A spraying drone carries its two batteries on top of its liquid tank, and needs a tray for them. Take the centre of its four supports as the datum, x forward.

- Supports: at (±126.4, ±73). At each, an M5 stud passes through the tray between a 15 mm post foot above and a 16 mm tank boss below. The bosses hold the tray 2 mm above the tank.
- Batteries: two, each 91 x 208 x 52 mm and 2 kg, side by side with 1 mm between, long side across. The pair is centred at x = -14.
- Two straps, 20 x 2 mm, go round the pair and under the tray at y = ±40, where the tank's top has grooves 4 mm deep.
- Rubber stops, 130 x 18 mm, lie at x = -33, y = ±114.

Landings reach 2.5 g. Spray and fertiliser get everywhere. Build rate: 150 a year.

The tray sits in a 2 mm gap above the tank, so it has to be flat, with nothing hanging below but the straps. I laser it from 5052 sheet, 2.28 mm thick, which needs no tool at 150 a year. It is tumbled and then powder coated against fertiliser.

At 2.5 g the packs press with 98 N. Spread over the packs' 183 mm, on a beam of 253 mm between supports, that is 3.9 N m. The section through a middle lightening slot still has 196 mm of metal, so the stress there is 23 MPa. The sag is about 2 mm, so at worst the tray just touches the tank.

The bed is 270 mm wide where the rubber stops lie, and four ears reach out to the 5.5 mm support holes. Slots of 25 x 4 mm at x = -106.5 and 78.5 let each strap drop close beside the packs. Six slots of 74 x 14 mm under the packs save weight. Outer corners are rounded to 10 mm.

The model, in CadQuery:

```python
"""Battery tray."""

import math
import cadquery as cq

CLEAR = {2.5: 2.9, 3: 3.4, 4: 4.5, 5: 5.5}
HANGER_R = 146
HANGER_X, HANGER_Y = HANGER_R * math.cos(math.radians(30)), HANGER_R / 2
TRAY = 2.28
TRAY_X, TRAY_HALF_LENGTH, TRAY_HALF_WIDTH, TRAY_EAR = -33, 78, 135, 17
STRAP_Y = 40
STRAP_WIDTH = 20
STRAP = 2
PACK, PACK_X = (91, 208, 52), -14


def across_x(points):
    """The points, then their mirror images about the x axis in reverse."""
    return [*points, *((x, -y) for x, y in reversed(points))]


def quartered(x, y):
    return [(x, y), (-x, y), (-x, -y), (x, -y)]


HANGERS = quartered(HANGER_X, HANGER_Y)
STRAP_SLOTS = [(PACK_X + x, y) for x, y in quartered(PACK[0] + 0.5 + STRAP / 2, STRAP_Y)]

rear, front, tip, bed = TRAY_X - TRAY_HALF_LENGTH, TRAY_X + TRAY_HALF_LENGTH, HANGER_X + 14, PACK_X + PACK[0] + 12
outer, inner = -HANGER_Y - TRAY_EAR, -HANGER_Y + TRAY_EAR

# The two corners where the front ears meet the bed have a larger radius
upright = cq.selectors.StringSyntaxSelector("|Z")
ear_roots = cq.selectors.BoxSelector((bed - 1, inner - 1, -1), (bed + 1, -inner + 1, TRAY + 1))

tray = (
    cq.Workplane("XY")
    .polyline(across_x([(rear - 10, inner + 20), (-tip, inner), (-tip, outer), (rear - 10, outer), (rear, -TRAY_HALF_WIDTH), (front, -TRAY_HALF_WIDTH),
                        (front + 12, -PACK[1] / 2), (bed, -PACK[1] / 2), (tip, outer), (tip, inner), (bed, inner)]))
    .close()
    .extrude(TRAY)
    .edges(upright - ear_roots)
    .fillet(10)
    .edges(upright & ear_roots)
    .fillet(20)
)

tray = (
    tray.faces(">Z")
    .workplane(origin=(0, 0, 0))
    .pushPoints(HANGERS)
    .circle(CLEAR[5] / 2)
    .cutThruAll()
    .pushPoints(STRAP_SLOTS)
    .slot2D(STRAP_WIDTH + 5, 4, 90)
    .cutThruAll()
    .pushPoints([(PACK_X + 26 * (k - 2.5), 0) for k in range(6)])
    .slot2D(74, 14, 90)
    .cutThruAll()
)

result = tray
```
